- Our half of a backlash-free coupling on the input of a belt driven unit. The customer's half and the elastic spider push on from outside.
- Spider: for four jaws with hollow flanks, 42 mm outer diameter; each jaw spans 28° at the rim and is 13 mm long.
- Torque 22 N m both ways, up to 2,000 rpm.
- It bolts to a pulley's end face, which has a 12 mm centre bore, two M6 threads 24 mm apart, 13 mm deep, and a 4 mm dowel standing 5 mm proud, 12 mm from the axis and square to the threads.
- That face lies 3 mm inside the housing. The hub turns in a ring with a 43.5 mm hole.
- Nothing but the jaws may stand in the spider's room, which starts 9 mm from the pulley's face.
- 500 a year.

The spider fixes the jaws; what is left is to centre them and pass 22 N m into the pulley. The hub is turned from 7075-T6 bar, and the jaws and holes are milled.

A 42 mm disc, 9 mm thick, carries the jaws. That thickness sinks the M6 heads flush, with 3 mm under them, so the spider lies flat. The screws stand between jaws, where a key reaches them. A spigot 2.5 mm long, 0.04 mm under 12 mm, centres the hub, and the dowel clocks it.

At the jaws' mean radius of 16.4 mm the torque is 1,340 N, or 335 N a jaw. Acting at half height on a section 9.2 mm long, and taking the whole jaw as narrow as its 4.2 mm root, it bends at 81 MPa. That is far below this alloy's yield.

A 1 mm chamfer round the jaws' tips leads the spider on.

CAD program (CadQuery, mm):

```python
"""Belt jaw hub."""

import math
import cadquery as cq

CLEARANCE = {2: 2.4, 2.5: 2.9, 3: 3.4, 4: 4.5, 5: 5.5, 6: 6.6}  # ISO 273 medium holes
COUNTERBORE = {3: 6, 4: 7.5, 5: 9.5, 6: 10.5}  # for ISO 4762 heads
LEAD_IN = 0.5  # chamfer on bores, spigots and shaft ends
SPIGOT_PLAY = 0.04  # on a pilot's diameter
DOWEL_PLAY = 0.02  # in the piece that is lifted off
JAWS = 4
JAW_HALF_ANGLE = 14
JAW_FLANK = ((0.56, 0.1), (0.78, 0.14))  # root and waist, as shares of the hub's radius
HUB_T = 9
JAW_L, JAW_CHAMFER = 13, 1
HUB_SPIGOT_L = 2.5
HUB_DOWEL = (4, 10)


class Belt:
    """Size 60 unit with a toothed belt."""

    hub_d, hub_circle, hub_screw, hub_pilot = 42, 24, (6, 14), 12


BELT_HUB_HOLE = 7


def dowel_depth(dowel):
    return dowel[1] / 2 + 1


def hub_holes(u):
    """A hub's two screws and its dowel."""
    return [(-u.hub_circle / 2, 0), (u.hub_circle / 2, 0)], (0, -u.hub_circle / 2)


def jaw_solids(u):
    """Four jaws with hollow flanks, for the spider of a backlash-free coupling."""
    r, half = u.hub_d / 2, math.radians(JAW_HALF_ANGLE)
    rim, root, waist = [(r * x, r * y) for x, y in ((math.cos(half), math.sin(half)), *JAW_FLANK)]
    jaw = (
        cq.Workplane("XY", origin=(0, 0, HUB_T))
        .moveTo(*rim)
        .threePointArc((r, 0), (rim[0], -rim[1]))
        .threePointArc((waist[0], -waist[1]), (root[0], -root[1]))
        .lineTo(*root)
        .threePointArc(waist, rim)
        .close()
        .extrude(JAW_L)
        .faces(">Z")
        .edges()
        .chamfer(JAW_CHAMFER)  # they lead the spider on
    )
    return cq.Workplane("XY").newObject(
        [jaw.val().rotate((0, 0, 0), (0, 0, 1), (k + 0.5) * 360 / JAWS) for k in range(JAWS)]
    )


u = Belt

screws, dowel = hub_holes(u)
hub = (
    cq.Workplane("XY")
    .circle(u.hub_d / 2)
    .extrude(HUB_T)
    .faces("<Z")
    .edges()
    .chamfer(LEAD_IN)
)
spigot = (
    cq.Workplane("XY")
    .circle((u.hub_pilot - SPIGOT_PLAY) / 2)
    .extrude(-HUB_SPIGOT_L)
    .faces("<Z")
    .edges()
    .chamfer(LEAD_IN)
)
hub = hub.union(spigot)

top = cq.Workplane("XY", origin=(0, 0, HUB_T))
screw_holes = top.pushPoints(screws).circle(CLEARANCE[u.hub_screw[0]] / 2).extrude(-HUB_T)
screw_heads = top.pushPoints(screws).circle(COUNTERBORE[u.hub_screw[0]] / 2).extrude(-u.hub_screw[0])
dowel_hole = (
    cq.Workplane("XY")
    .center(*dowel)
    .circle((HUB_DOWEL[0] + DOWEL_PLAY) / 2)
    .extrude(dowel_depth(HUB_DOWEL))
)
bore = cq.Workplane("XY", origin=(0, 0, HUB_T)).circle(BELT_HUB_HOLE / 2).extrude(-HUB_T - HUB_SPIGOT_L)
hub = hub.cut(screw_holes).cut(screw_heads).cut(dowel_hole).cut(bore)

result = hub.union(jaw_solids(u), clean=False)
```
